The cylinder that turns an underwater arm is anchored by a stainless 316 pin across two polyethylene plates. It pushes with up to 4,400 N, shared equally between the plates, and reverses at every move. Polyethylene creeps under a narrow pin, so each plate needs something between pin and plastic.

Each plate is 20 mm thick; its hole will be reamed to suit your part. The pin's end is 11.96 mm in diameter and 16.8 mm long, with a 0.5 mm chamfer at its tip, behind a 16 mm shoulder that comes up against the plate's inner face. On the outer face a 25 mm washer and an M6 screw hold the pin. The pin must slide in by hand at assembly. Parts stay in sea water for days at a time. Quantity: 24 a year.

Half of 4,400 N on a bare 12 mm pin, which bears over 16.3 mm, would press the plate with 2,200/(12 × 16.3) = 11.2 MPa. A bush 22 mm across bears over the 19 mm between its chamfers and brings that down to 2,200/(22 × 19) = 5.3 MPa, which polyethylene holds far better when the load reverses. The 25 mm washer still covers it, so it can't creep outward.

It is turned and reamed on the bar in stainless 316, the same steel as the pin, so neither corrodes the other in sea water. The bore is 12 mm, so the pin slides in with 0.04 mm of play.

The outside is 22.08 mm for a 22 mm hole. The soft plate gives way to that press fit and grips the bush. At 20 mm long it ends flush with both faces, so the pin's shoulder and the washer clamp on steel. A 0.5 mm chamfer at each end starts it into the hole without shaving the plastic.

The model, in build123d:

```python
"""Anchor bush."""

import math
from build123d import *

PLATE_T = 20
SPIGOT_D = 12
ANCHOR_D = 22
LEAD_IN = 0.5


def outline(corners, z=0):
    """A face through corners (x, y) or (x, y, radius)."""
    spots, ends = [Vector(c[0], c[1], z) for c in corners], []
    for k, (corner, p) in enumerate(zip(corners, spots)):
        if len(corner) < 3 or not corner[2]:
            ends.append((p,))
            continue
        a, b = (spots[k - 1] - p).normalized(), (spots[(k + 1) % len(spots)] - p).normalized()
        half, r = math.acos(a.dot(b)) / 2, corner[2]
        ends.append((p + a * (r / math.tan(half)), p + (a + b).normalized() * (r / math.sin(half) - r), p + b * (r / math.tan(half))))
    edges = []
    for here, after in zip(ends, ends[1:] + ends[:1]):
        edges += [Edge.make_three_point_arc(*here)] if len(here) > 1 else []
        edges += [Edge.make_line(here[-1], after[0])] if (here[-1] - after[0]).length > 1e-6 else []
    return Face(Wire(edges))


def section(corners):
    """A turned profile from corners (diameter, z) or (diameter, z, radius)."""
    return outline([(c[0] / 2, *c[1:]) for c in corners]).moved(Plane.XZ.location)


def turned(corners):
    with BuildPart() as part:
        revolve(section(corners), Axis.Z)
    return part.part


bore_d = SPIGOT_D
outside = ANCHOR_D + 0.08
length = PLATE_T
z = 0
edge = LEAD_IN

result = turned([(bore_d, z), (outside - 2 * edge, z), (outside, z + edge), (outside, z + length - edge), (outside - 2 * edge, z + length), (bore_d, z + length)])
```
